- Lower half of a case that holds a drone's flight-control board; the board's motion sensors must move with the case.
- Datum: case centre, y to the nose; heights from the board's top face.
- Board: 38 x 54 x 1.6 mm, 2.4 mm holes at (±15.5, ±23.5).
- Cover: bears on the board round those holes, where its outside is 3.5 mm up. Its skirt hangs 2.8 mm below the board's top, 42.8 x 58.8 mm inside.
- A USB plug enters at the middle of the front; its grip is 10.6 mm wide and reaches 2.9 mm below the board's top.
- Below: four soft adhesive pads, 8 mm across, at (±14, ±22).
- Other units leave 58 mm of width round the centre.
- Complete unit about 30 g; 3,000 a year.

The board must be gripped firmly, while the soft pads below do the isolating. So it stands on four posts, and 2.2 x 9.5 mm tapping screws clamp it through the cover. They pass 3.5 + 1.6 = 5.1 mm of cover and board and bite 4.4 mm into the posts, which is two diameters. That sets the posts' tops 6 mm above the case's underside, with pilot holes 5.1 mm deep.

The case is an ABS moulding with 1.5 mm walls and floor, 42.4 x 58.4 mm at the rim, so it fits inside the skirt with about 0.2 mm a side. Its walls lean 1 degree for the mould.

The rim ends 0.3 mm below the board's top face, so the cover presses on the board first. A notch in the front wall, 12.8 mm wide and 2.8 mm deep, clears the USB grip. The flat floor gives the pads their full area.

The model, in build123d:

```python
"""Autopilot base. z = 0 is the case's underside; the board's top face, from which the brief takes its heights, lies at z = 7.6."""

import math
from build123d import *

DRAFT = 1
ON_FLOOR = (Align.CENTER, Align.CENTER, Align.MIN)
LEAD_IN = 0.4  # twice the chamfer at the mouths of the pilot holes
INNER_R = 0.6  # inside corners of moulded cases


def rounded(corners, radius):
    """A polygon with round corners."""
    area = sum(a[0] * b[1] - a[1] * b[0] for a, b in zip(corners, [*corners[1:], corners[0]]))
    with BuildSketch() as shape:
        Polygon(*(corners if area > 0 else corners[::-1]), align=None)
        if radius:
            fillet(shape.vertices(), radius)
    return shape.sketch


def oblong(x0, x1, y0, y1, radius=0):
    return rounded([(x0, y0), (x1, y0), (x1, y1), (x0, y1)], radius)


def raised(outline, foot, height, draft=DRAFT):
    """An outline carried up from the height foot, narrowing by its draft."""
    solid = Solid.extrude(outline.face(), (0, 0, height))
    walls = [f for f in solid.faces() if abs(f.normal_at().Z) < 0.5]
    return solid.draft(walls, Plane.XY, draft).translate((0, 0, foot))


def sunk(outline, top, depth, draft=DRAFT):
    """An outline carried down from the height top, narrowing by its draft."""
    return raised(outline, -top, depth, draft).mirror(Plane.XY)


def turned(profile):
    """A round fitting from its half section (radius, height)."""
    with BuildPart() as part:
        with BuildSketch(Plane.XZ):
            Polygon((0, profile[0][1]), *profile, (0, profile[-1][1]), align=None)
        revolve(axis=Axis.Z)
    return part.part


def cored(d, depth, lead_in=0, draft=0.6):
    """A core pin's hole from z = 0 upward, d across at its far end."""
    mouth = d / 2 + (depth - lead_in) * math.tan(math.radians(draft))
    return turned([(mouth + lead_in, 0), *[(mouth, lead_in)] * bool(lead_in), (d / 2, depth)])


CASE_WALL = 1.5
SEAM = 0.3
POST_D = 4.8
POST_PILOT = 1.7
PILOT_W, PILOT_LEN, PILOT_T = 38, 54, 1.6
PILOT_HOLES = [(sx * 15.5, sy * 23.5) for sx in (-1, 1) for sy in (-1, 1)]
PILOT_CASE = (PILOT_W + 4.4, PILOT_LEN + 4.4, 4)
PILOT_BOARD_Z = 6
PILOT_BASE_H = PILOT_BOARD_Z + PILOT_T - SEAM
USB_NOTCH_W = 12.8
USB_NOTCH_DEPTH = 2.8


def case_outline(less=0):
    width, length, corner = PILOT_CASE
    return oblong(less - width / 2, width / 2 - less, less - length / 2, length / 2 - less, corner - less)


def pilot_base_blank():
    with BuildPart() as base:
        add(sunk(case_outline(), PILOT_BASE_H, PILOT_BASE_H))
        fillet(base.faces().sort_by(Axis.Z)[0].edges(), 1)
    return base.part


def usb_notch(rim, reach):
    """In the front wall, from the rim's height: upward if reach is positive, downward if it is negative."""
    outline = oblong(-USB_NOTCH_W / 2, USB_NOTCH_W / 2, PILOT_LEN / 2, PILOT_LEN / 2 + 6)
    return raised(outline, rim, reach, 5) if reach > 0 else sunk(outline, rim, -reach, 5)


with BuildPart() as base:
    add(pilot_base_blank())
    add(sunk(case_outline(CASE_WALL), PILOT_BASE_H, PILOT_BASE_H - CASE_WALL), mode=Mode.SUBTRACT)
    with Locations(*[(x, y, 0.9) for x, y in PILOT_HOLES]):
        Cone(POST_D / 2, POST_D / 2 - 0.1, PILOT_BOARD_Z - 0.9, align=ON_FLOOR)
    fillet(base.edges().filter_by_position(Axis.Z, CASE_WALL - 0.01, CASE_WALL + 0.01), INNER_R)
    with Locations(*[Location((x, y, PILOT_BOARD_Z), (180, 0, 0)) for x, y in PILOT_HOLES]):
        add(cored(POST_PILOT, PILOT_BOARD_Z - 0.9, LEAD_IN / 2), mode=Mode.SUBTRACT)
    add(usb_notch(PILOT_BASE_H, -USB_NOTCH_DEPTH), mode=Mode.SUBTRACT)

result = base.part
```
